- Short link that makes the end joint of a prosthetic middle finger follow the middle joint.
- Datum: its rear pin. The front pin is 17.12 mm away.
- Both pins are 2.5 mm and fixed in their neighbours, so the link turns on them.
- Each pin crosses a fork with a 1.7 mm gap. The fork's floor is 2.6 mm from the pin's centre.
- Load: 66 N at the very tip, 23 mm from the end joint, acts on a lever of at least 8.8 mm here: about 173 N.
- Small swings with every bend, 200,000 in all. Rinsed and oiled.
- 150 a year.

The pins fix the length, so what remains is section and material. I cut the link from 1.5 mm 316 sheet, which leaves 0.2 mm of play in the forks, and ream both holes to 2.53 mm for a running fit.

The ends have a 2.3 mm radius, 0.3 mm clear of the fork floors. That leaves about 1 mm of metal on each side of a hole. Less the 0.3 mm countersinks, the eye has 2.9 mm²: 173 / 2.9 = 60 MPa if the link is pulled. A load on the finger's pad pushes it, and each pin then bears on the 0.9 mm between the countersinks: 173 / (2.5 × 0.9) = 77 MPa. Both are well below the yield of 316, so it needs no hardening.

The sides are straight and parallel. The countersinks on both faces lead the pins in during assembly.

CAD program (CadQuery, mm):

```python
"""Long coupler."""

import cadquery as cq

MIDDLE = 22.5  # length of the middle link
MIDDLE_JOINT, COUPLER_PIVOT = cq.Vector(44, 1.9, 0), cq.Vector(43.8, -4.6, 0)
DROOP = 17  # of the middle and tip links
COUPLER_END = cq.Vector(-8, 5.1, 0)  # on the tip link
SMALL_PIN = 2.5
RUN = 0.03
CHAMFER = 0.3  # the lead-in at both ends of each pin hole
COUPLER_T, COUPLER_R = 1.5, 2.3

coupler_end = MIDDLE_JOINT + (cq.Vector(MIDDLE, 0, 0) + COUPLER_END).transform(
    cq.Plane.XY().rotated((0, 0, -DROOP)).rG
) if False else cq.Vector(
    *(
        cq.Location(MIDDLE_JOINT, cq.Vector(0, 0, 1), -DROOP)
        * cq.Location(cq.Vector(MIDDLE, 0, 0) + COUPLER_END)
    ).toTuple()[0]
)
length = (coupler_end - COUPLER_PIVOT).Length

coupler = (
    cq.Workplane("XY", origin=(length / 2, 0, -COUPLER_T / 2))
    .slot2D(length + 2 * COUPLER_R, 2 * COUPLER_R)
    .pushPoints([(-length / 2, 0), (length / 2, 0)])
    .circle((SMALL_PIN + RUN) / 2)
    .extrude(COUPLER_T)
    .edges(cq.selectors.RadiusNthSelector(0))
    .chamfer(CHAMFER)
)

result = coupler
```
